The right side of a robot's base needs a cover, 300 a year, that comes off sideways with the tower standing. Measure u forward from the rear corner along the 633 mm flank, and z from the floor. The cover ends at seams that run from z 162 to 98 below and 423 to 451 above. Ahead of the flank a 102 mm facet turns in by 37.4° to the two front covers, below and above the slot, whose M4 screws sit 304 mm from the robot's middle at z 150, 245, 340 and 431. Inside the 8 mm rear panel, the rear bracket has M4 threads 171 mm from the middle at z 195, 265 and 335. A sonar body of 58 x 26 mm reaches in through that panel, centred 147.5 mm from the middle at z 383. From u 298 forward a lidar needs a clear slot from z 365 to 398, rising to 404. A sheet ceiling lies 2.4 mm above the slot's top. Under the deck, at z 365, two 4 mm pins and an M4 stud stand 14 mm inside the face at u 340, 465 and 590. Two 22 mm sonar heads look out at u 112, z 215, 34 mm apart. Above the slot, from u 298, shines a light 324 mm long, 13 to 17 mm high, whose lower edge rises from z 407 to 413. A rubber safety edge on the front corner sends its lead in at u 611, z 116. People and trolleys knock against the cover. Two rests on the chassis, 0.5 mm behind the sheet at u 255 and 450, z 146 to 166, take a push low down.

Every face is flat, so the cover is one sheet of 1.9 mm aluminium with three upright bends, powder coated. A mould for this length would cost far more than 300 a year repay.

The lidar slot cuts the front open and leaves a thin band above it, joined only at the rear. Two things steady that band: a 10 mm flange along its lower edge, and a nut at z 431 for the upper front cover's screw.

Below the slot a 20 mm sill folds in under the deck. Three slots 4.5 mm wide, open to the inside, slide over the pins and the stud, so the cover is located before any screw goes in. It then takes one nut there and three screws at the rear.

The 27 mm laps at both ends go behind the neighbouring panels and hide the cut edges. The openings for the light and the two sonar heads are laser-cut in the flat, 0.2 mm larger all round.

CAD program (OpenSCAD, mm):

```openscad
// Right cover. The origin is on the floor, on the robot's centre line, with x to the right and y forward; u starts at x 186, y -355.

$fn = 96;
eps = 0.05;

SHEET = 1.9;
PLATE = 3.04;
SEAM = 0.5;
CLEAR_4 = 4.5;  // ISO 273, medium
CLINCH_HOLE_4 = 5.4;
SLOT_Z = 368;
TOWER_Z = 500;
DECK_Z = SLOT_Z - PLATE;
REAR_X = 186;  // the flanks stand plumb
BASE_X = 356;
FRONT_X = 318;
REAR_Y = -355;
WIDEST_Y = 255;
FRONT_Y = 350;
BASE = [[REAR_X, REAR_Y], [BASE_X, WIDEST_Y], [FRONT_X, FRONT_Y]];
FLANK_ANGLE = atan2(BASE_X - REAR_X, WIDEST_Y - REAR_Y);
FLANK_L = norm(BASE[1] - BASE[0]);
LOW_SEAM = [162, 98];  // at the rear and at the widest point
HIGH_SEAM = [423, 451];
SLOT_X = 266;
SLOT_TOP = [398, 404];
SLOT_U = (SLOT_X - REAR_X) / sin(FLANK_ANGLE);
SLOT_Y = REAR_Y + SLOT_U * cos(FLANK_ANGLE);
LIGHT_LOW = [407, 413];
LIGHT_HIGH = [420, 430];
LIGHT_L = 324;
BROW_Z = 431;
SILL_W = 20;  // flanges of the side covers and of the brow, which is the upper front cover
FINGER_W = 10;
LAP_W = 27;
SILL_US = [340, 465, 590];  // two pins and a stud in the deck, for the forks of each sill
SILL_IN = 14;
FRONT_SCREW_X = 304;
FRONT_SCREW_ZS = [150, 245, 340];
BUMPER_LEAD_U = FLANK_L - 22;
BUMPER_LEAD_Z = 116;
LEAD_D = 5;
SONAR_D = 22;
SONAR_PITCH = 34;
SONAR_BODY = [58, 26];
SONAR_REAR = [147.5, 383];
SONAR_FLANK_X = 216;
SONAR_Z = 215;
PANEL_T = 8;
LAP_SCREW_X = 171;
LAP_SCREW_ZS = [195, 265, 335];
BIG = 500;

// Direction of the line that arrives at point k.
function heading(points, k) =
    let (way = points[k] - points[k - 1]) atan2(way.y, way.x);

function left(way) = [-way.y, way.x] / norm(way);

// The open line through points, moved to its left.
function shifted(points, by) =
    let (n = len(points) - 1)
    [for (k = [0:n])
        let (
            i = max(k, 1),
            j = min(k + 1, n),
            a = left(points[i] - points[i - 1]),
            b = left(points[j] - points[j - 1])
        )
        points[k] + (a + b) * by / (1 + a * b)];

// Half the width of a plan at y, on the side from a to b.
function x_at(a, b, y) = a.x + (b.x - a.x) * (y - a.y) / (b.y - a.y);

// The plane that rises from zs[0] at ys[0] to zs[1] at ys[1], as its height at y 0 and its rise.
function sloped(ys, zs) =
    let (rise = (zs[1] - zs[0]) / (ys[1] - ys[0])) [zs[0] - rise * ys[0], rise];

function raised(plane, by) = [plane[0] + by / cos(atan(plane[1])), plane[1]];

function height(plane, y) = plane[0] + plane[1] * y;

function level(z) = [z, 0];

LOW_PLANE = sloped([REAR_Y, WIDEST_Y], LOW_SEAM);
HIGH_PLANE = sloped([REAR_Y, WIDEST_Y], HIGH_SEAM);
SLOT_PLANE = sloped([SLOT_Y, WIDEST_Y], SLOT_TOP);
FLANK_WAY = [sin(FLANK_ANGLE), cos(FLANK_ANGLE)];
FLANK_OUT = [cos(FLANK_ANGLE), -sin(FLANK_ANGLE)];

SILL_FORKS = [for (u = SILL_US) BASE[0] + u * FLANK_WAY - SILL_IN * FLANK_OUT];
SONAR_U = (SONAR_FLANK_X - REAR_X) / sin(FLANK_ANGLE);
LENS = [
    [0, 0],
    [LIGHT_L, LIGHT_LOW[1] - LIGHT_LOW[0]],
    [LIGHT_L, LIGHT_HIGH[1] - LIGHT_LOW[0]],
    [0, LIGHT_HIGH[0] - LIGHT_LOW[0]]
];

// x runs along the flank, y up and z out of it.
module on_flank() {
    translate(BASE[0]) rotate([90, 0, 90 - FLANK_ANGLE]) children();
}

function bend_radius(t) = ceil(t);

// One face of a folded sheet: arcs of radius r, about centres that lie inset to the left of points.
function folded_face(points, inset, r) =
    let (n = len(points) - 1, centres = shifted(points, inset))
    [for (k = [0:n])
        let (
            start = heading(points, max(k, 1)),
            turn = (heading(points, min(k + 1, n)) - start + 360) % 360,
            steps = ceil(turn * $fn / 360)
        )
        for (i = [0:steps])
            let (angle = start - 90 + turn * i / max(steps, 1))
            centres[k] + r * [cos(angle), sin(angle)]];

// Section of folded sheet: one face runs through points, which turn left, and the metal lies to their left.
module folded(points, t) {
    r = bend_radius(t);
    outer = folded_face(points, r + t, r + t);
    inner = folded_face(points, r + t, r);
    polygon(concat(outer, [for (i = [len(inner) - 1:-1:0]) inner[i]]));
}

// x runs along an edge in the flank, and y into the sheet, to the left of the edge.
module along(edge) {
    on_flank() translate([edge[0].x, edge[0].y, 0]) rotate([0, 0, heading(edge, 1)]) children();
}

// Extrudes a section along an edge, and 1 past each end: its x runs inwards and its y into the sheet.
module swept(edge) {
    along(edge) translate([-1, 0, 0]) rotate([0, 90, 0])
        linear_extrude(norm(edge[1] - edge[0]) + 2) children();
}

// The outer face of a flange and the sheet that it is folded from; lean tips the flange towards the sheet.
function flange_line(width, t, lean) =
    [[0, bend_radius(t) + t + 3], [0, 0], width * [cos(lean), sin(lean)]];

// A flange that grows inwards from the middle of the sheet, with a square outer corner.
module flange(edge, width, t, lean = 0) {
    r = bend_radius(t);
    line = flange_line(width, t, lean);
    outer = folded_face(line, r + t, r + t);
    inner = folded_face(line, r + t, r);
    last = len(outer) - 1;
    swept(edge)
        polygon(concat(
            [[t / 2, -SEAM], outer[last - 1], outer[last]],
            [for (i = [len(inner) - 1:-1:1]) inner[i]],
            [[t / 2, r + t + 3]]
        ));
}

// Rounds the outside of the bend of a flange, and trims its ends with a notch at each.
module relief(edge, width, t, lean = 0) {
    length = norm(edge[1] - edge[0]);
    zone = bend_radius(t) + t;
    deep = zone + 1;
    wide = 2;
    outer = folded_face(flange_line(width, t, lean), zone, zone);
    bend = [for (i = [1:len(outer) - 2]) outer[i]];
    swept(edge)
        polygon(concat(bend, [[zone + 1, -1], [-1, -1], [-1, bend[0].y]]));
    along(edge)
        for (x = [-wide, length])
            translate([x, -1, -width - 1]) cube([wide, deep + 1, width + t + 2]);
}

// The room between two planes that slope along y.
module between(low, high) {
    rotate([90, 0, 90]) linear_extrude(BIG)
        polygon([
            [-BIG, height(low, -BIG)], [BIG, height(low, BIG)],
            [BIG, height(high, BIG)], [-BIG, height(high, -BIG)]
        ]);
}

lap_y = FRONT_Y - SHEET;
rear_y = REAR_Y + PANEL_T;
rear = [x_at(BASE[0], BASE[1], rear_y), rear_y];
front = [x_at(BASE[1], BASE[2], lap_y), lap_y];
sill = [for (u = [FLANK_L - 8, SLOT_U + 4]) [u, DECK_Z]];
finger = [for (u = [SLOT_U + 12, FLANK_L - 8]) [u, height(SLOT_PLANE, REAR_Y + u * cos(FLANK_ANGLE))]];
finger_lean = atan(SLOT_PLANE[1] * sin(FLANK_ANGLE));

module sheet() {
    intersection() {
        linear_extrude(TOWER_Z)
            folded([rear - [LAP_W, 0], rear, BASE[1], front, front - [LAP_W, 0]], SHEET);
        between(raised(LOW_PLANE, SEAM), raised(HIGH_PLANE, -SEAM));
    }
}

module slot() {
    intersection() {
        on_flank() translate([SLOT_U, 0, -300]) cube([BIG, TOWER_Z, 400]);
        between(level(DECK_Z), SLOT_PLANE);
    }
}

module sill_forks() {
    translate([0, 0, DECK_Z - SHEET - eps]) linear_extrude(SHEET + 2 * eps)
        for (fork = SILL_FORKS)
            hull()
                for (x = [-SILL_W, 0])
                    translate(fork + [x, 0]) circle(d = CLEAR_4);
}

module flank_holes() {
    on_flank() translate([0, 0, -SHEET - eps]) linear_extrude(SHEET + 2 * eps) {
        translate([SLOT_U, LIGHT_LOW[0]])
            offset(r = 1.2) offset(delta = 0.2 - 1.2) polygon(LENS);
        for (s = [-1, 1])
            translate([SONAR_U + s * SONAR_PITCH / 2, SONAR_Z]) circle(SONAR_D / 2 + 0.2);
        translate([BUMPER_LEAD_U, BUMPER_LEAD_Z]) circle(d = LEAD_D);
    }
}

module rear_holes() {
    translate([0, rear_y + SHEET + eps, 0]) rotate([90, 0, 0]) linear_extrude(SHEET + 2 * eps) {
        translate(SONAR_REAR)
            offset(r = 2) square(SONAR_BODY + [3 - 4, 3 - 4], center = true);
        for (z = LAP_SCREW_ZS)
            translate([LAP_SCREW_X, z]) circle(d = CLEAR_4);
    }
}

module front_holes() {
    translate([0, lap_y + eps, 0]) rotate([90, 0, 0]) linear_extrude(SHEET + 2 * eps)
        for (z = concat(FRONT_SCREW_ZS, [BROW_Z]))
            translate([FRONT_SCREW_X, z]) circle(d = CLINCH_HOLE_4);
}

// It slides on from the side: the forks of its sill find two pins and a stud under the deck, and the band above the slot tucks under the ceiling.
module right_cover() {
    difference() {
        union() {
            difference() {
                sheet();
                slot();
            }
            flange(sill, SILL_W, SHEET);
            flange(finger, FINGER_W, SHEET, finger_lean);
        }
        relief(sill, SILL_W, SHEET);
        relief(finger, FINGER_W, SHEET, finger_lean);
        sill_forks();
        flank_holes();
        rear_holes();
        front_holes();
    }
}

right_cover();
```
